People carry a 5.9 kg tether reel by a bar across a recess in the upper corner of its housing. Measured from the reel's middle and the floor, the recess starts 14 mm out and 232 mm up, and is open at the side and top. It is 136 mm wide at its back and widens by 1 degree at each end. The bar should continue the housing's outline: a roof at 279 mm that falls 1 degree outward, a side that leans in from 82 mm out at the foot to 71 mm out at the top, and a 25 mm corner radius between them. A snatch loads it with 160 N upward. It is used outdoors near the sea, often with gloves. Make 2,000 a year.

One cross-section runs the whole length, so this is an extrusion: the die gives the housing's outline for nothing, and each bar is just sawn off. The solid section is about 21 mm wide and 20 mm high. Its underside is 257 mm up, which leaves 25 mm below it and 36 mm behind it for gloved fingers. The inner lower edge is bevelled and rounded where the fingers close. Left sharp, the outer lower and inner upper edges would stand at about 81 and 83 degrees and cut into a hand that carries the reel, so the die rounds both to 3 mm. Between these rounds the bar keeps the housing's outline.

The saw cuts each end at 1 degree, to sit flat on the drafted recess. Two M3 threads in each end, 7 mm deep, take screws from inside the housing. Two at each end also stop the bar from turning in the hand. In a snatch each screw carries 160 / 4 = 40 N.

Bending is no issue. 160 N at mid-span gives 5.5 N m, and with a section modulus of about 700 mm3 that is 8 MPa, so 6063-T6 is ample. Anodising protects it from salt.

The model, in CadQuery:

```python
"""Reel handle, with X out from the reel's middle, Y up from the floor and Z along the bar."""

import math
import cadquery as cq

SIDES = (1, -1)
DRAFT = 1
SLOPE = math.tan(math.radians(DRAFT))
REEL_FOOT = 4
REEL_TOP = 279
REEL_WIDE = 82
REEL_NARROW = 71
RECESS_X = 14
RECESS_HALF = 68
HANDLE_X = 50
HANDLE_Y = 257
HANDLE_SCREWS = [(54.5, 270), (62.5, 263.5)]


def tapped(at, side, size, length, pitch):
    """A cutter for a blind tapped hole that runs inward from the given end; the thread is drawn at its major diameter."""
    major, r, depth = size / 2, (size - pitch) / 2, length + 2 * pitch
    section = [(0, -0.5), (major, -0.5), (major, length), (r, length), (r, depth), (0, depth + 0.6 * r)]
    return (
        cq.Workplane("XZ", origin=at)
        .polyline([(x, -side * z) for x, z in section])
        .close()
        .revolve(360, (0, 0), (0, 1))
    )


def handle_end(x):
    return RECESS_HALF + (x - RECESS_X) * SLOPE


# The housing's end view, from its middle outward
housing = (
    cq.Workplane("XY")
    .polyline([
        (0, REEL_FOOT),
        (REEL_WIDE, REEL_FOOT + REEL_WIDE * SLOPE),
        (REEL_NARROW, REEL_TOP - REEL_NARROW * SLOPE),
        (0, REEL_TOP),
    ])
    .close()
    .extrude(80, both=True)
    .edges(cq.selectors.NearestToPointSelector((REEL_NARROW, REEL_TOP, 0)))
    .fillet(25)
)

handle = (
    cq.Workplane("XY")
    .polyline([(HANDLE_X, HANDLE_Y + 8), (HANDLE_X + 8, HANDLE_Y), (90, HANDLE_Y), (90, 290), (HANDLE_X, 290)])
    .close()
    .extrude(80, both=True)
    .edges(cq.selectors.BoxSelector((HANDLE_X - 1, HANDLE_Y - 1, -1), (HANDLE_X + 9, HANDLE_Y + 9, 1)))
    .fillet(3)
    .intersect(housing)
)
# the outer lower and inner upper edges, which would cut into the hand
handle = handle.edges("|Z").edges(">X or >Y").fillet(3)

# The ends follow the draft of the recess
recess = (
    cq.Workplane("XZ")
    .polyline([(RECESS_X, -RECESS_HALF), (100, -handle_end(100)), (100, handle_end(100)), (RECESS_X, RECESS_HALF)])
    .close()
    .extrude(-300)
)
handle = handle.intersect(recess)

for s in SIDES:
    for x, y in HANDLE_SCREWS:
        handle = handle.cut(tapped((x, y, s * handle_end(x)), s, 3, 7, 0.5))

result = handle
```
